This moving piece of a small gas relief valve carries a rubber pad onto the seat and lifts when pressure rises too far. Heights are from the seat.

- Seat: a 5.5 mm hole in the floor of an 11 mm bore.
- Pad: a cone on a disc 7 mm across and 1.5 mm thick, cured in place. The disc's lower edge stands 0.375 mm up when shut. The cone must land within 0.1 mm of the hole's centre.
- Vents: six 3.5 mm holes round the bore, centred 2 mm up. Most of their area must serve gas from below once the valve is open.
- Spring: 8.5 mm outside, 6.7 mm inside. It pushes with 13.8 N from a point 2.875 mm up.
- Cap above: flat floor at 11 mm, with a 3.3 mm hole on the axis from 11 to 14 mm.
- Lift: 1.2 mm, stopped by the cap's floor. Up to 8 bar below.
- Dry gas and workshop air. We build 50,000 a year.

Two guides far apart keep the pad on its seat. A 10.9 mm collar runs in the 11 mm bore, and a 3 mm stem runs in the cap's hole. With all play taken up against each other, the cone is about 0.05 + 2 × 0.2/11 = 0.09 mm off centre, inside the 0.1 allowed.

The collar is only 1 mm thick and sits 1.5 mm above the head's lower edge. Fully open, its underside is 3.1 mm above the seat, so gas finds most of the vents below it. The head under it is 8.6 mm across, which leaves a 0.8 mm rim round the pad's pocket and a gap for the gas.

The collar's top takes the spring. A 6.2 mm neck centres the coils and ends in a shoulder 9.8 mm above the seat, which meets the cap after 1.2 mm. All of it is turned from C360 brass bar, parted off, and then pocketed from the other end.

The model, in CadQuery:

```python
"""Relief poppet. Its z = 0 is the head's lower edge, 0.375 mm above the seat when shut.

RELIEF_SEAT, POPPET_Z and CAP_Z are heights from the inlet end of the valve's housing.
"""

import cadquery as cq

M12_CORE = 11
RELIEF_D = 5.5
RELIEF_L = 22
RELIEF_SEAT, RELIEF_LIFT = 11.5, 1.2
DISC_D = 7
DISC_H = 1.5
DISC_SLOPE = 0.5
POPPET_D, POPPET_H, POPPET_NECK, POPPET_STEM, POPPET_L = 8.6, 2.5, 6.2, 3, 13
POPPET_GUIDE, POPPET_GUIDE_Z = M12_CORE - 0.1, 1.5  # a collar centres the head in the bore; the gas leaves under it
POPPET_Z = RELIEF_SEAT + (DISC_D - RELIEF_D) / 2 * DISC_SLOPE
CAP_FLOOR = 0.5
CAP_Z = RELIEF_L + CAP_FLOOR
POPPET_STOP = CAP_Z - RELIEF_LIFT - POPPET_Z

head = cq.Workplane("XY").circle(POPPET_D / 2).extrude(POPPET_GUIDE_Z).faces("<Z").edges().chamfer(0.2)
guide = (
    cq.Workplane("XY", origin=(0, 0, POPPET_GUIDE_Z))
    .circle(POPPET_GUIDE / 2)
    .extrude(POPPET_H - POPPET_GUIDE_Z)
    .edges("%CIRCLE")
    .chamfer(0.2)
)
neck = (
    cq.Workplane("XY", origin=(0, 0, POPPET_H))
    .circle(POPPET_NECK / 2)
    .extrude(POPPET_STOP - POPPET_H)
    .faces(">Z")
    .edges()
    .chamfer(0.4)
)
stem = (
    cq.Workplane("XY", origin=(0, 0, POPPET_STOP))
    .circle(POPPET_STEM / 2)
    .extrude(POPPET_L - POPPET_STOP)
    .faces(">Z")
    .edges()
    .chamfer(0.4)
)
disc = cq.Workplane("XY").circle(DISC_D / 2).extrude(DISC_H)

result = head.union(guide).union(neck).union(stem).cut(disc)
```
